Last gear and output shaft of a servo. Datum: shaft axis, lower face of the lower bearing.
- Bearings, 6 mm bore, slid on by hand: z = 0 to 3 and 14.3 to 17.8. A 6 mm O-ring runs at 18 to 19.
- Driven 3.3:1 down by a 10-tooth pinion, module 0.5, 20°, shift +0.4, at 10.75 mm centres, toothed from z = 6.4 to 11.7.
- Room: radius 8.75 above z = 6; only 3.55 at z = 3.3 to 4.3, and 3.37 at 11.7 to 14, where other wheels turn.
- Arm serration from z = 19.8 to 24: 25 teeth, 5.9 mm outside, 5.3 root. M3 × 6 centre screw, reaching 5.3 mm deep.
- Sensor coupling pressed in from below, head 4.7 mm with flats 4.1 apart, top at z = 6.2.
- 2.45 N·m peak, plus 122 N sideways at z = 26.3.
- The shop cannot cut this serration. 5,000 a year.

Since the serration cannot be cut in-house, the blank is metal injection moulded in 16MnCr5 with serration, web and coupling seat formed. It is then tapped, hobbed, case-hardened and ground on the journals.

The ratio gives 33 teeth. A shift of -0.4 keeps the centres at 10.75 mm, and the 17.1 mm tip circle clears the room by 0.2 mm. The face is 5 mm wide because the mesh carries 2.45 / 0.00825 / cos 20° = 316 N. Recesses 1.4 mm deep on both sides leave a 2.2 mm web, which keeps the moulded section thin.

Between the journals the shaft is 6.5 mm, which gives both bearings a shoulder and passes the wheel above by 0.12 mm. The journals are 5.995 mm, so the bearings slide on.

The coupling's seat is 4.6 mm with flats 4.0 apart, 0.1 tight. Between the hollow and the screw's drilling, 2.3 mm stays solid. The serrated end sees 2,450 / 26.2 = 94 MPa in torsion.

The part in build123d (millimetres):

```python
"""Output gear. Wheel, both journals and the serration in one.

Heights count from the underside of the servo's case: the brief's z = 0 is at 23.2 here.
"""

import math
from collections import namedtuple
from functools import cache
from build123d import *

CASE_W = 20
COLLAR_Z = 43
LEAD_IN = 0.3
TRAY_Z = 26.2
CEILING_Z = 37.5
M3 = 3
Gear = namedtuple("Gear", "module teeth shift tip_d pressure backlash")


def stage(module, pinion, wheel, shift, backlash):
    """A pinion with slightly topped teeth, and its wheel."""
    return (Gear(module, pinion, shift, module * (pinion + 1.8 + 2 * shift), 20, backlash / 2),
            Gear(module, wheel, -shift, module * (wheel + 2 - 2 * shift), 20, backlash / 2))


def root_d(gear):
    return gear.module * (gear.teeth - 2.5 + 2 * gear.shift)


PINION_3, OUTPUT_WHEEL = stage(0.5, 10, 33, 0.4, 0.02)
OUTPUT_Z, OUTPUT_H, RIM_BORE, RECESS_H = 29.6, 5, 12, 1.4
SPLINE_TEETH, SPLINE_D, SPLINE_ROOT, SPLINE_FLANK = 25, 5.9, 5.3, 37.5  # standard 25T servo serration: tooth and groove are equal at mid depth
SPLINE_TOP, SPLINE_CHAMFER, SHAFT_COUNTERSINK = 47.2, 0.6, 3.5
JOURNAL_LEAD_IN, JOURNAL_CHAMFER = 0.6, 0.2
LOWER_BEARING = (6, 12, 3)
JOURNAL_D, SHAFT_SHOULDER_D = 5.995, 6.5  # g5: both bearings slide on by hand
SHAFT_THREAD_DEPTH, SHAFT_DRILL_DEPTH, SHAFT_HOLLOW_D, SHAFT_HOLLOW_Z = 6.2, 7.4, 3.6, 37.5
COUPLING_SEAT = 4.6
COUPLING_FLATS = 4
COUPLING_SEAT_H = 6.2
LOWER_BEARING_Z = TRAY_Z - LOWER_BEARING[2]
POT_SHAFT_D = 3
POT_FLATS = 2.2
DOWN = (Align.CENTER, Align.CENTER, Align.MAX)


def polar(r, degrees):
    return r * math.cos(math.radians(degrees)), r * math.sin(math.radians(degrees))


def flatted_outline(d=POT_SHAFT_D, flats=POT_FLATS):
    """A round with two flats: the potentiometer's shaft, or the coupling and its seat."""
    with BuildSketch(mode=Mode.PRIVATE) as outline:
        Circle(d / 2)
        Rectangle(2 * d, flats, mode=Mode.INTERSECT)
    return outline.sketch


def half_tooth(gear, r):
    """Half the angle, in degrees, that an involute tooth fills at radius r."""
    pressure = math.radians(gear.pressure)
    pitch_r = gear.module * gear.teeth / 2
    thick = gear.module * (math.pi / 2 + 2 * gear.shift * math.tan(pressure)) - gear.backlash
    roll = math.acos(min(pitch_r * math.cos(pressure) / r, 1))
    return math.degrees(thick / 2 / pitch_r + math.tan(pressure) - pressure - math.tan(roll) + roll)


@cache
def teeth_outline(gear):
    """Involute teeth, the first on +x."""
    tip, root, pitch = gear.tip_d / 2, root_d(gear) / 2, 360 / gear.teeth
    start = max(root, gear.module * gear.teeth / 2 * math.cos(math.radians(gear.pressure)))
    flank = [(r, half_tooth(gear, r)) for r in (start, 0.55 * start + 0.45 * tip, tip)]
    rising, falling, foot = [polar(r, -a) for r, a in flank], [polar(r, a) for r, a in reversed(flank)], flank[0][1]
    with BuildLine(mode=Mode.PRIVATE) as tooth:
        ThreePointArc(*rising)
        ThreePointArc(rising[-1], (tip, 0), falling[0])
        ThreePointArc(*falling)
        ThreePointArc(falling[-1], polar(root, pitch / 2), polar(start, pitch - foot))
    arcs = tooth.edges()
    return Face(Wire([arc.rotate(Axis.Z, k * pitch) for k in range(gear.teeth) for arc in arcs]))


def spline_outline(core_d=SPLINE_ROOT, play=0):
    """Straight-sided teeth on a round core, the first on +x; with play, the socket that takes them."""
    middle, flank = (SPLINE_D + SPLINE_ROOT) / 4, math.radians(SPLINE_FLANK)
    half = math.pi * middle / SPLINE_TEETH / 2 + play / math.cos(flank)
    side = [(r, half - (r - middle) * math.tan(flank)) for r in (core_d / 2 - 0.03, SPLINE_D / 2 + play)]
    with BuildSketch(mode=Mode.PRIVATE) as outline:
        Circle(core_d / 2)
        with PolarLocations(0, SPLINE_TEETH):
            Polygon(*[(r, -y) for r, y in side], *reversed(side), align=None)
    return outline.sketch


def section(*points):
    """A half section, from (radius, height) corners, to revolve about z."""
    with BuildSketch(Plane.XZ, mode=Mode.PRIVATE) as half:
        Polygon(*points, align=None)
    return half.sketch


def prism(outline, z0, z1, mode=Mode.ADD):
    """Extrudes an outline between two heights, in the part that is being built."""
    return extrude(outline.moved(Pos(0, 0, z0)), amount=z1 - z0, dir=(0, 0, 1), mode=mode)


def disc(d, *places):
    with BuildSketch(mode=Mode.PRIVATE) as discs:
        with Locations(*(places or [(0, 0)])):
            Circle(d / 2)
    return discs.sketch


def output_profile():
    """(radius, height) of the output gear's outside, from the foot of the serration down, at the heights in the case."""
    journal, shoulder, tip, wheel_top = JOURNAL_D / 2, SHAFT_SHOULDER_D / 2, OUTPUT_WHEEL.tip_d / 2, OUTPUT_Z + OUTPUT_H
    upper = [(shoulder, wheel_top - RECESS_H + LEAD_IN), (shoulder + LEAD_IN, wheel_top - RECESS_H), (RIM_BORE / 2 - LEAD_IN, wheel_top - RECESS_H),
             (RIM_BORE / 2, wheel_top), (tip, wheel_top)]
    lower = [(r, OUTPUT_Z + wheel_top - z) for r, z in reversed(upper)]
    return [(SPLINE_D / 2 - JOURNAL_CHAMFER, COLLAR_Z), (journal, COLLAR_Z - JOURNAL_LEAD_IN), (journal, CEILING_Z), (shoulder, CEILING_Z), *upper, *lower,
            (shoulder, TRAY_Z), (journal, TRAY_Z), (journal, LOWER_BEARING_Z + JOURNAL_CHAMFER), (journal - JOURNAL_CHAMFER, LOWER_BEARING_Z)]


spline = SPLINE_D / 2
with BuildPart() as gear:
    prism(spline_outline(), COLLAR_Z, SPLINE_TOP)
    revolve(section((spline - SPLINE_CHAMFER, SPLINE_TOP), (spline + SPLINE_CHAMFER, SPLINE_TOP - 2 * SPLINE_CHAMFER),
                    (spline + SPLINE_CHAMFER, SPLINE_TOP)), Axis.Z, mode=Mode.SUBTRACT)
    revolve(section((0, COLLAR_Z), *output_profile(), (0, LOWER_BEARING_Z)), Axis.Z)
    prism(disc(CASE_W) - teeth_outline(OUTPUT_WHEEL), OUTPUT_Z, OUTPUT_Z + OUTPUT_H, Mode.SUBTRACT)
    # the hollow, with the coupling's seat
    prism(disc(SHAFT_HOLLOW_D), LOWER_BEARING_Z, SHAFT_HOLLOW_Z, Mode.SUBTRACT)
    prism(flatted_outline(COUPLING_SEAT, COUPLING_FLATS), LOWER_BEARING_Z, LOWER_BEARING_Z + COUPLING_SEAT_H, Mode.SUBTRACT)
    # thread of the centre screw
    prism(disc(M3), SPLINE_TOP - SHAFT_THREAD_DEPTH, SPLINE_TOP, Mode.SUBTRACT)
    prism(disc(M3 - 0.5), SPLINE_TOP - SHAFT_DRILL_DEPTH, SPLINE_TOP, Mode.SUBTRACT)
    with Locations((0, 0, SPLINE_TOP)):
        Cone(M3 / 2, SHAFT_COUNTERSINK / 2, (SHAFT_COUNTERSINK - M3) / 2, align=DOWN, mode=Mode.SUBTRACT)

result = gear.part
```
